- Job: hold a servo motor's stator, join its front and middle shields, and shed about 60 W of winding heat.
- Datum: front end, z = 0; angles seen from the rear, anticlockwise from the right, top at 90°.
- Stator pack: 122.16 mm diameter, 64 mm long, from z = 20, entering from the rear. A notch for the stator pin, 5 mm wide and 2.5 mm deep, runs along its top. It must stay gripped to 130 °C.
- Front shield: 121 mm spigot, 5.5 mm long, with O-ring; four M5 on a 135 mm circle at 30°, 120°, 210°, 300°; 4 mm dowel on 131 mm at −31°.
- Middle shield at z = 106: 122 mm spigot, same length, with O-ring; M5 at 60°, 150°, 240°, 330°; dowel at +31°.
- Connector base: flat seat 65 mm above the axis, four M3 on a 31 mm square centred at z = 82. Below it: 5 mm stator pin at z = 71, M4 earth screw at 79, 10 mm lead passage at 90.
- Torque: 18 N m peak.
- Coolant splash, 0 to 40 °C.
- 4,000 a year.

The section is the same along the whole length, so I extrude it in 6063-T6, saw it, and bore it in one chucking so that both spigots and the pack share an axis.

The bore is 122 mm, 0.16 mm under the pack. Heated, the housing drops over it; the grip lasts 0.16 / (122 × 11.5 × 10⁻⁶) = 114 K above room temperature, to about 134 °C. At the loosest H7/u7 fit, 0.13 mm, it would end near 113 °C, 17 K short of the required 130 °C, and only the stator pin would then keep the pack from turning. So I tolerance the pack's seat JS6, 122 ± 0.0125 mm, in place of H7, and ask the pack's designer to hold the pack to u7, 122.17 to 122.21 mm, since at 122.16 mm the grip could end near 125 °C. The loosest fit is then 122.17 − 122.0125 = 0.1575 mm and grips to about 132 °C. The front bore is 121 mm, which leaves a 0.5 mm shoulder to stop the pack.

Outside, a 128 mm tube carries four flat pads 82 mm wide. The tube leaves a 3 mm wall; the pads' thick corners take the M5 threads, 18 mm deep, and the top pad seats the connector base. Grooves in the pads add cooling surface. They are deepest where the bore falls away, so about 2.4 mm of wall remains between groove and pack at the thinnest.

Both bores have a lead-in, so the O-rings enter uncut. The outside is painted; fits and earth contact stay bare.

The model, in FreeCAD:

```python
"""Stator housing. Here z runs back from the motor's flange face, so the housing's front end lies at z = 14; y is up."""

import math
import FreeCAD as App
import Part
from FreeCAD import Vector

AXIS_Z = Vector(0, 0, 1)
OVER = App.Rotation(Vector(1, 0, 0), 180)


def polar(r, degrees):
    return r * math.cos(math.radians(degrees)), r * math.sin(math.radians(degrees))


def ring_of(r, count, first=0):
    return [polar(r, first + 360 * k / count) for k in range(count)]


def square_of(pitch):
    return [(sx * pitch / 2, sy * pitch / 2) for sx, sy in ((1, 1), (-1, 1), (-1, -1), (1, -1))]


FRAME = 130
FLANGE_T = 14
HALF = FRAME / 2
PORT_PCD, PORT_ANGLE = 135, 30
TUBE_D, PAD_W = 128, 82
GROOVE_W, SIDE_GROOVE_FIRST, SIDE_GROOVE_PITCH = 2.5, 4.75, 4.6
SIDE_GROOVE_DEPTHS = (1.4, 2, 2.8, 4, 5.5, 3.5, 2, 2.5)
TOP_GROOVE_FIRST, TOP_GROOVE_PITCH, TOP_GROOVE_DEPTHS = 22.5, 4.9, (5.5, 3.5, 2, 2.5)
FLANK_GROOVES, FLANK_GROOVE_W, FLANK_GROOVE_DEPTH = (52.5, 56, 59.5), 1.8, 1.2
MID_Z = 120
BORE_D, FRONT_BORE_D = 122, 121  # the pack's seat is JS6, for a pack held to u7: it grips up to 132 C
PITCH = {3: 0.5, 4: 0.7, 5: 0.8, 6: 1, 12: 1}
PORT_THREAD = 18
DOWEL_D = 4
DOWEL_HOLE = 6
DOWEL_PCD, DOWEL_ANGLE = 131, 31
STACK_Z = 34
STATOR_PIN_D = 5
STATOR_PIN_Z = 85
PEDESTAL_Z = 96
SOCKET_PITCH = 31
LEAD_HOLE_D = 10
LEAD_HOLE_Z = 104
LUG_Z = 93
FRONT_PORTS = ring_of(PORT_PCD / 2, 4, PORT_ANGLE)
TIE_PORTS = ring_of(PORT_PCD / 2, 4, 90 - PORT_ANGLE)
FRONT_DOWEL, REAR_DOWEL = polar(DOWEL_PCD / 2, -DOWEL_ANGLE), polar(DOWEL_PCD / 2, DOWEL_ANGLE)
SOCKET_HOLES = square_of(SOCKET_PITCH)


def turned(points):
    """A solid turned about the z axis from a profile given as (radius, z)."""
    profile = Part.makePolygon([Vector(r, 0, z) for r, z in [*points, points[0]]])
    return Part.Face(profile).revolve(Vector(0, 0, 0), AXIS_Z, 360)


def at_each(places, solid):
    return [solid.translated(Vector(x, y, 0)) for x, y in places]


def blind_thread(m, depth):
    """A tapped hole running down from z = 0, with the drill's run-on below it."""
    core, run = (m - PITCH[m]) / 2, depth + 3 * PITCH[m]
    return turned([(0, 0), (m / 2, 0), (m / 2, -depth), (core, -depth), (core, -run), (0, -run - 0.6 * core)])


def drilled(d, depth):
    """A blind hole running down from z = 0, with the drill's point."""
    return turned([(0, 0), (d / 2, 0), (d / 2, -depth), (0, -depth - 0.3 * d)])


def rounded_bar(width, height, radius):
    """A bar as long as the housing, centred on the z axis, with its long edges rounded."""
    bar = Part.makeBox(width, height, MID_Z - FLANGE_T, Vector(-width / 2, -height / 2, FLANGE_T))
    return bar.makeFillet(radius, [e for e in bar.Edges if e.BoundBox.ZLength > 1])


def body():
    """The round tube with its four flat pads."""
    tube = Part.makeCylinder(TUBE_D / 2, MID_Z - FLANGE_T, Vector(0, 0, FLANGE_T))
    pads = [rounded_bar(FRAME, PAD_W, 1.5), rounded_bar(PAD_W, FRAME, 1.5)]
    return tube.multiFuse(pads).removeSplitter()


def ribbed_body():
    """The ribbed extrusion, before it is bored."""
    grooves = []
    rows = [(0, SIDE_GROOVE_FIRST, SIDE_GROOVE_PITCH, SIDE_GROOVE_DEPTHS), (90, TOP_GROOVE_FIRST, TOP_GROOVE_PITCH, TOP_GROOVE_DEPTHS)]
    for turn, first, pitch, depths in rows:
        for k, depth in enumerate(depths):
            bar = rounded_bar(2 * depth, GROOVE_W, 0.8)
            for groove in at_each([(HALF, s * (first + k * pitch)) for s in (-1, 1)], bar):
                grooves += [groove.rotated(Vector(0, 0, 0), AXIS_Z, a) for a in (turn, turn + 180)]
    bar = rounded_bar(FLANK_GROOVE_W, 2 * FLANK_GROOVE_DEPTH, 0.6)
    for groove in at_each([(x, s * PAD_W / 2) for x in FLANK_GROOVES for s in (-1, 1)], bar):
        grooves += [groove.rotated(Vector(0, 0, 0), AXIS_Z, a) for a in (0, 90, 180, 270)]
    return body().cut(grooves)


def top_hole(d, z, x=0):
    """A hole running down from the motor's top, through into the bore."""
    return Part.makeCylinder(d / 2, 8, Vector(x, HALF, z), Vector(0, -1, 0))


def mouth(bore, end, way):
    """A bore's lead-in for the O-ring, from the end face inward."""
    return [(bore / 2 + 0.5, end), (bore / 2, end + 0.8 * way)]


STATOR_HOUSING_BORE = [*mouth(FRONT_BORE_D, FLANGE_T, 1), (FRONT_BORE_D / 2, STACK_Z), (BORE_D / 2, STACK_Z), *mouth(BORE_D, MID_Z, -1)[::-1]]

housing = ribbed_body()
housing = housing.cut(turned([(0, FLANGE_T), *STATOR_HOUSING_BORE, (0, MID_Z)]))

holes = []
front = App.Placement(Vector(0, 0, FLANGE_T), OVER)
rear = App.Placement(Vector(0, 0, MID_Z), App.Rotation())
for face, ports, dowel in ((front, FRONT_PORTS, FRONT_DOWEL), (rear, TIE_PORTS, REAR_DOWEL)):
    holes += at_each(ports, blind_thread(5, PORT_THREAD).transformed(face.toMatrix()))
    holes += at_each([dowel], drilled(DOWEL_D, DOWEL_HOLE).transformed(face.toMatrix()))
holes += [top_hole(3, PEDESTAL_Z + dz, x) for x, dz in SOCKET_HOLES]
for d, z in ((LEAD_HOLE_D, LEAD_HOLE_Z), (4, LUG_Z), (STATOR_PIN_D, STATOR_PIN_Z)):  # phase leads, earth screw and stator pin
    holes.append(top_hole(d, z))

result = housing.cut(holes).removeSplitter()
Part.show(result)
```
